On a drive screw's 5 mm journal, a ground spacer 7.4 mm across presses on the bearings' inner rings, and this part must clamp it there and not work loose. Measured from the spacer's end face, the journal's M5 × 0.5 thread runs on for 4.2 mm, where a coupling begins. Everything turns at up to 1,200 rpm inside a bore of 15.7 mm. The part is tightened along that bore with a standard socket no more than 14.7 mm across; afterwards a window 11 mm wide gives access from one side. It may have to hold 850 N of thrust when the stage is forced by hand. 1,000 a year, in grease.

A socket has to find this nut down a narrow bore, so it is a plain hexagon, 10 mm across flats. Its corners measure 11.5 mm and turn freely in the 15.7 mm bore. They are crowned at the outer end to lead the socket on.

It is 4 mm long, which leaves 0.2 mm to the coupling and gives nearly eight turns of the 0.5 mm thread. Around the 5 mm thread there is 2.5 mm of wall at the flats.

One flat is tapped M2.5 for a set screw. It is tightened through the window once the clamping is right, and keeps the nut from creeping.

If the seat were out of square to the thread, it would bend the journal. I mill seat and thread in one set-up from C45, then blacken it.

CAD program (FreeCAD, mm):

```python
"""Lock nut."""

import math

import FreeCAD as App
import Part
from FreeCAD import Vector

TAP_MOUTH = 0.2
JOURNAL_D = 5
LEAD_IN = 0.3
LOCK_AF, LOCK_L = 10, 4     # a hexagon, for a standard socket
Y = Vector(0, 1, 0)
Z = Vector(0, 0, 1)

corner_r = LOCK_AF / 2 / math.cos(math.radians(30))
corners = [Vector(corner_r * math.cos(math.radians(a)), corner_r * math.sin(math.radians(a)), 0)
           for a in range(0, 360, 60)]
nut = Part.Face(Part.makePolygon(corners + corners[:1])).extrude(Z * LOCK_L)

# the corners are crowned, to lead the socket on
crown = Part.makeCone(LOCK_AF / 2 + LEAD_IN + LOCK_L, LOCK_AF / 2 + LEAD_IN, LOCK_L)
crown.rotate(Vector(0, 0, 0), Z, 30)        # the cone's seam goes over a flat, clear of the corners
nut = nut.common(crown)

# M5 x 0.5
nut = nut.cut(Part.makeCylinder(JOURNAL_D / 2, LOCK_L))
nut = nut.cut(Part.makeCone(JOURNAL_D / 2 + TAP_MOUTH, JOURNAL_D / 2, TAP_MOUTH))

nut = nut.cut(Part.makeCylinder(2.5 / 2, LOCK_AF / 2, Vector(0, 0, LOCK_L / 2), Y))

result = nut.removeSplitter()
Part.show(result)
```
